- Guides the sliding end stop of a robot's swivel axis, and takes the blow when the arm overruns.
- Datum: middle of the top edge of a boss on the fixed housing; u sideways, v up.
- The boss has four M20 threads at u = ±40 and ±110, v = −24.
- The slider's body is 84 mm long and 39.5 mm high, and runs along u at v = 86. It moves 56 mm freely to either side.
- It then meets a crush tube, 30 mm across and 72 mm long, which the plate must back at its far end.
- The slider's lips behind and its target in front bear on the plate from v = 51 to 121.
- Blow: 150 kN along u, either way; the slider also tips with 4.8 kN m.
- Room: u within ±197, v up to 126.
- Renewed after a crash. 200 a year, plus spares.

Slider, free travel and tubes need a slot of 84 + 2 × (56 + 72) = 340 mm. It is 40 mm high, which leaves the slider 0.5 mm of play.

The plate around it is 388 × 176 × 25 mm of S690QL, laser-cut in one piece. This steel can be welded to the tubes too, which go into the ends of the slot, but needs preheating. As the whole plate is thrown away after a crash, it has no machined guides.

Behind each tube stands a wall 24 mm wide. Only the plate below the slot holds it firmly; above, a strip 18 mm high ties it to the wall at the other end. By their stiffness the strip takes about 18 kN of the blow, and the wall's root the other 132 kN: 132,000 / (24 × 25) = 220 MPa in shear, where S355 yields at about 200. The root also bends with 150 kN × 20 mm − 18 kN × 49 mm = 2.1 kN m, and in S355 it yields right through at 1.2 kN m.

So S355 is too weak: in a crash the wall would give way at its root and lean on the strip, with next to nothing in hand. That is why the plate is of S690QL, in which the root bears 2.5 kN m and about 400 MPa in shear. The blow takes 85% of the one and 55% of the other. Should both together make the root yield a little, the strip takes over more: with 30 kN in it, the root bends with only 150 kN × 20 mm − 30 kN × 49 mm = 1.5 kN m, and that of the other wall with as much.

The blow acts 110 mm above the screws. Each M20 therefore takes 37.5 kN directly, and the outer ones another 66 kN from the tilt, about 76 kN together. That is why four screws are spread over 220 mm. Their holes are plain 22 mm.

CAD program (CadQuery, mm):

```python
"""Stop plate."""

import cadquery as cq

CLEAR = {3: 3.4, 4: 4.5, 5: 5.5, 6: 6.6, 8: 9, 10: 11, 12: 13.5, 16: 17.5, 20: 22}

SWITCH_Z = 356
HOUSING_FLANGE_TOP = 270
STOP_BOSS, STOP_PLATE, STOP_T, STOP_TRAVEL = (400, 270, 48), (388, 176), 25, 56  # the boss's reach, width and height
STOP_BOLTS, SLIDER_AT, STOP_PLATE_AT = [(y, -STOP_BOSS[2] / 2) for y in (-110, -40, 40, 110)], (0, SWITCH_Z - HOUSING_FLANGE_TOP), (0, 36)
SLIDER = (84, 39.5)
CRUSH_TUBE = (30, 5.5, 72)  # outside, wall, length
STOP_SLOT = (SLIDER[0] + 2 * (STOP_TRAVEL + CRUSH_TUBE[2]), SLIDER[1] + 0.5, 3, SLIDER_AT)


def oblong(w, h, radius=0, at=(0, 0)):
    """A plate with rounded corners, as thick as the stop plate."""
    return cq.Workplane("XY").center(*at).rect(w, h).extrude(STOP_T).edges("|Z").fillet(radius)


# Of S690QL: in S355 the walls behind the crush tubes would give way at their roots
plate = (
    oblong(*STOP_PLATE, 15, STOP_PLATE_AT)
    .cut(oblong(*STOP_SLOT))
    .cut(cq.Workplane("XY").pushPoints(STOP_BOLTS).circle(CLEAR[20] / 2).extrude(STOP_T))
)

result = plate
```
